Design the piece that closes a diffusion pump's wide body in to its inlet neck.

Heights are from its lower edge.
- It stands on a flare of 246 mm bore, flush inside.
- The neck ends at 79 mm, in an inlet collar's socket: 159.6 mm across and 4 mm deep. Keep 153 mm clear inside.
- A cooled pipe of 10 mm circles the axis inside, its centre at radius 87 mm and 19 mm below the lower edge. Gas needs at least 184 cm² between it and the shoulder.
- A loose bolting ring, 181 mm bore with a 1 mm chamfer at 45°, must rest centred on the outside. When bolted up, its underside is at 69.5 mm, and M10 nuts on a 200 mm circle must fit below it.
- Below the ring, 10 mm water pipe lies on the outside, up to 43 mm.
- Vacuum inside, atmosphere outside.
- 300 a year.

A 45° cone does most of what is asked. The bolting ring's chamfer lies flat on it and centres itself. Inside, the cone stays 40 mm clear of the cooled pipe. The lower edge comes nearer, to √(36² + 19²) − 5 = 35.7 mm, so gas has about 2π × 107 × 35.7 = 24,000 mm², or 240 cm². Outside, about 26 mm is left for nuts between the raised ring and the pipe on the cone.

The piece is spun from 2 mm stainless 304, which needs only a mandrel. Counted as an endless tube, the 250 mm end would buckle at 2 × 193,000/0.91 × (2/248)³ = 0.22 MPa, twice the atmosphere.

The neck is 155 mm inside and 159 mm outside, which gives 0.3 mm a side in the collar's socket. It runs straight for about 20 mm, and the wide end for about 5 mm, so both welds join plain cylinders. The corners have 10 mm radii on the inner face, five times the wall.

The part in build123d (millimetres):

```python
"""Shoulder, drawn upside down: the neck's end is at z = 0, the lower edge at z = 79."""

from build123d import *

WALL, BORE_R, BULGE_R = 2, 77.5, 123
HIGH_SEAM_Z = 488
SHOULDER_Z = 497
INLET_Z = 575
COLLAR_T = 12
NECK_SOCKET = 4


def spun_wall(mandrel, thickness):
    """The section of a sheet that lies on a mandrel's line."""
    with BuildSketch(Plane.XZ) as section:
        with BuildLine():
            add(mandrel)
            offset(amount=thickness, side=Side.RIGHT)
        make_face()
    return section.sketch


NECK_Z = INLET_Z - COLLAR_T + NECK_SOCKET
SHOULDER = FilletPolyline((BORE_R, 0), (BORE_R, NECK_Z - SHOULDER_Z - BULGE_R + BORE_R), (BULGE_R, NECK_Z - SHOULDER_Z), (BULGE_R, NECK_Z - HIGH_SEAM_Z), radius=10)
HOLE_DEPTH = 10


def drills(holes):
    with BuildPart() as part:
        for d, place in holes:
            with Locations(place):
                Cylinder(d / 2, 2 * HOLE_DEPTH)
    return part.part


mandrel = SHOULDER
thickness = WALL
holes = ()

with BuildPart() as part:
    revolve(spun_wall(mandrel, thickness))
    if holes:
        add(drills(holes), mode=Mode.SUBTRACT)

result = part.part
```
